Four of these hold a conveyor's side plates parallel and carry magnet rails between them.

- Datum: the axis through a 9 mm hole in each side plate, midway between the plates. Their inner faces are at x = ±48. M8 screws come in from outside and reach 13 mm past those faces.
- Two rails hang below, centred at x = ±32, their tops at z = −15. Each has M5 threads at y = ±10. M5 × 40 screws must reach 10 mm into them.
- A belt returns overhead at z = +43.
- One of the four also holds an M12 × 1 switch, upright on the centre. All four should be the same piece.
- Load: up to 150 N each, as the magnets draw a blank up. Oily air.
- Yearly need: 120.

What matters is equal length, since it keeps the plates parallel; 150 N is nothing for a steel bar. I saw 30 mm square S235 to 96 mm and drill it in a jig.

The section follows from the rail screws. Lying on the rails at z = −15 and centred on the plate holes, the bar is 30 mm high, so an M5 × 40 screw leaves just the 10 mm of thread wanted. Its head stays far below the belt.

Each end has an M8 thread 16 mm deep for the 13 mm of screw. Four 5.5 mm holes go down to the rails, passing beside the end threads. The M12 × 1 thread for the switch is in every piece, though one uses it: a single jig costs less than a second part number.

CAD program (build123d, mm):

```python
"""Conveyor spacer."""

from build123d import *

def both(size):
    return -size, size


def span(size, middle=0):
    return middle - size / 2, middle + size / 2


def grid(xs, ys, zs):
    return [(x, y, z) for x in xs for y in ys for z in zs]


UP = (0, 0, 1)
SIDES = (-1, 1)
PITCH = {3: 0.5, 4: 0.7, 5: 0.8, 6: 1, 8: 1.25, 10: 1.5, 12: 1.75, 16: 2, 20: 2.5}
CLEAR = {3: 3.2, 4: 4.5, 5: 5.5, 6: 6.6, 8: 9, 10: 11, 12: 13.5, 16: 17.5, 20: 22}
BELT_X = 32
SIDE_IN = 48
SPACER = 30


def aim(point, way, across=None):
    """A place whose z axis points along way."""
    return Plane(origin=point, x_dir=across, z_dir=way).location


def block(x, y, z, mode=Mode.ADD):
    with Locations((min(x), min(y), min(z))):
        Box(abs(x[1] - x[0]), abs(y[1] - y[0]), abs(z[1] - z[0]), align=Align.MIN, mode=mode)


def boss(d, points, way, length, mode=Mode.ADD):
    with Locations(*[aim(p, way) for p in points]):
        Cylinder(d / 2, length, align=(Align.CENTER, Align.CENTER, Align.MIN), mode=mode)


def taper(d0, d1, points, way, length, mode=Mode.ADD):
    with Locations(*[aim(p, way) for p in points]):
        Cone(d0 / 2, d1 / 2, length, align=(Align.CENTER, Align.CENTER, Align.MIN), mode=mode)


def holes(d, points, way, depth):
    boss(d, points, way, depth, Mode.SUBTRACT)


def blind_taps(d, points, way, depth, pitch=None):
    """A thread of that depth, with the tap drill's hole and point beyond it."""
    pitch = pitch or PITCH[d]
    core, drilled = round(d - pitch + 0.01, 1), depth + 3 * pitch
    holes(d, points, way, depth)
    holes(core, points, way, drilled)
    taper(core, 0, [Vector(p) + Vector(way) * drilled for p in points], way, 0.3 * core, Mode.SUBTRACT)


with BuildPart() as spacer:
    block(both(SIDE_IN), span(SPACER), span(SPACER))
    for s in SIDES:
        blind_taps(8, [(s * SIDE_IN, 0, 0)], (-s, 0, 0), 16)
    holes(CLEAR[5], grid(both(BELT_X), both(10), [-SPACER / 2]), UP, SPACER)
    holes(12, [(0, 0, -SPACER / 2)], UP, SPACER)  # the last one takes the exit switch

result = spacer.part
```
